We need the long middle piece of the innermost drive shaft in a robot's forearm. It turns inside another hollow shaft of 30.7 mm bore, at up to 2,500 rpm, and passes 14 N m at peak.

A coupling with an internal spline is welded to each end. The couplings are of 42CrMo4, 20 mm outside, and their mouths lie 502 mm apart. The spline takes up the first 24.4 mm of each; behind it the coupling is bored 10 mm deep to suit your piece, and needs a wall of about 2 mm there. The shafts that slide in the splines have coned tips, and leave your piece with its couplings 1 mm of end float. With everything pushed to one end, a tip enters your piece by 3.6 mm and measures 11.66 mm across where it passes your piece's end face.

Keep it light: the forearm has no torque to spare. It runs dry. 400 are needed a year.

The coned tips need a bore over 11.66 mm if the shaft is to keep its whole float, and the couplings' wall allows about 16 mm outside. A drawn tube of 15.875 × 2.1 mm fits between: its bore is 11.675. A drawn bore can come out 0.15 mm smaller; the cones then meet the tube's edges about 0.1 mm early at each end, and about 0.8 mm of the float is left, which will do. It only has to be sawn to 502 − 2 × 24.4 = 453.2 mm; nothing on it is turned.

The torque is no problem. 14 N m gives 16 × 14,000 × 15.875 / (π × (15.875⁴ − 11.675⁴)) = 25 MPa of shear. Whirling matters more in a thin shaft. With 0.71 kg/m over the 502 mm between the mouths, the first critical speed is about 9,500 rpm, nearly four times the running speed. A solid bar of the same diameter would be no better there, and more than twice as heavy.

42CrMo4 is the couplings' steel too, so the weld joins like to like; it has to be preheated. The tube is blackened once the couplings are on.

The part in build123d (millimetres):

```python
"""Centre shaft, along z. z = 0 lies at the robot's elbow axis, so the tube runs from 348.9 to 802.1."""

import math
from typing import NamedTuple
from build123d import *

X = Vector(1, 0, 0)
Y = Vector(0, 1, 0)
FLOAT = 1


def polar(radius, degrees, about=(0, 0)):
    return about[0] + radius * math.cos(math.radians(degrees)), about[1] + radius * math.sin(math.radians(degrees))


def facing(way, x=0, y=0, z=0, turn=0):
    """The plane through x, y, z that looks that way, turned about its normal."""
    first = Y if way.X else X
    return Plane((x, y, z), first.rotate(Axis((0, 0, 0), way), turn), way)


class Spline(NamedTuple):
    """Involute spline that slides in a coupling on a tube's end. A cone on its own end and another in the coupling's mouth lead them together."""
    module: float
    teeth: int
    length: int
    neck: int  # room for the hob to run out
    tube: tuple  # diameter, wall
    coupling: tuple  # diameter, bore
    cones: tuple  # across the shaft's point, and across the coupling's mouth

    @property
    def reach(self):
        return self.neck + self.length

    @property
    def inside(self):
        """From the coupling's mouth to the tube's end, which stops on the shaft's cone."""
        return round(self.reach - (self.tube[0] - 2 * self.tube[1] - self.cones[0]) / 2 / math.tan(math.radians(30)), 1)

    def teeth_from(self, shoulder, way):
        return shoulder + self.neck if way > 0 else shoulder - self.reach

    def lands(self, shoulder, way):
        """The end of a shaft, beyond its shoulder."""
        under, over = self.module * (self.teeth - 3), tip(self.teeth, self.module)
        return ((under, shoulder + self.neck), (over, shoulder + self.reach)) if way > 0 else ((over, shoulder - self.neck), (under, shoulder))

    def relief(self, shoulder, way):
        """The neck's diameter, and its two sides."""
        return min(self.lands(shoulder, way))[0], *sorted((shoulder, shoulder + way * self.neck))


def tip(teeth, module):
    return module * (teeth + 2)


def rectangle(u0, u1, v0, v1, radius=0):
    return [(u0, v0, radius), (u1, v0, radius), (u1, v1, radius), (u0, v1, radius)]


J4_OUT = facing(-X, 262)
FORE_ROOT = J4_OUT.origin.X
WRIST_FLANGE = 875
ROOT_BEARING = (30, 55, 9)
J5_SPLINE = Spline(1, 32, 23, 12, (34.925, 2.1), (40, 30.2), (25.5, 37.5))
J6_SPLINE = Spline(0.5, 27, 20, 8, (15.875, 2.1), (20, 12.7), (7.5, 17.5))
TRACK = 12
NECK_BEARING_X = WRIST_FLANGE + 5
J5_SHOULDERS = FORE_ROOT + ROOT_BEARING[2] + TRACK, NECK_BEARING_X - TRACK
QUILL_MOUTHS = J5_SHOULDERS[0] + J5_SPLINE.reach, J5_SHOULDERS[1] - J5_SPLINE.reach
J6_SHOULDERS = QUILL_MOUTHS[0] + 6, QUILL_MOUTHS[1] - 6


def sketch(shape):
    """A face on XY from a diameter, from corners (u, v) or (u, v, radius), or from a tuple of circles (u, v, radius) and their tangents.

    A circle with a negative radius lies outside the face.
    """
    with BuildSketch(mode=Mode.PRIVATE) as drawn:
        if isinstance(shape, (int, float)):
            Circle(shape / 2)
        elif isinstance(shape, tuple):
            pairs = list(zip(shape, shape[1:] + shape[:1]))
            sides = [math.degrees(math.atan2(b[1] - a[1], b[0] - a[0]) - math.acos((a[2] - b[2]) / math.dist(a[:2], b[:2]))) for a, b in pairs]
            with BuildLine():
                for (a, b), come, go in zip(pairs, sides[-1:] + sides, sides):
                    wrap = (go - come) % math.copysign(360, a[2])
                    ThreePointArc(*[polar(a[2], come + wrap * t, a) for t in (0, 0.5, 1)])
                    Line(polar(a[2], go, a), polar(b[2], go, b))
            make_face()
        else:
            add(Face(Wire.make_polygon([p[:2] for p in shape])))
            for u, v, radius in (p for p in shape if p[2:] and p[2]):
                fillet(drawn.vertices().sort_by_distance((u, v, 0))[0], radius)
    return drawn.face()


def turn(profile, plane=Plane.XY, mode=Mode.ADD, arc=360):
    """Revolves corners (diameter, z) or (diameter, z, radius) about the plane's normal."""
    section = Plane(plane.origin, plane.x_dir, -plane.y_dir) * sketch([(d / 2, *rest) for d, *rest in profile])
    revolve(section, Axis(plane.origin, plane.z_dir), arc, mode=mode)


def coupling_mouths(shoulders):
    return shoulders[0] + FLOAT / 2, shoulders[1] - FLOAT / 2


def tube_ends(spline, shoulders):
    start, end = coupling_mouths(shoulders)
    return start + spline.inside, end - spline.inside


spline = J6_SPLINE
shoulders = J6_SHOULDERS

d, wall = spline.tube
with BuildPart() as tube:
    turn(rectangle(d - 2 * wall, d, *tube_ends(spline, shoulders)))

result = tube.part
```
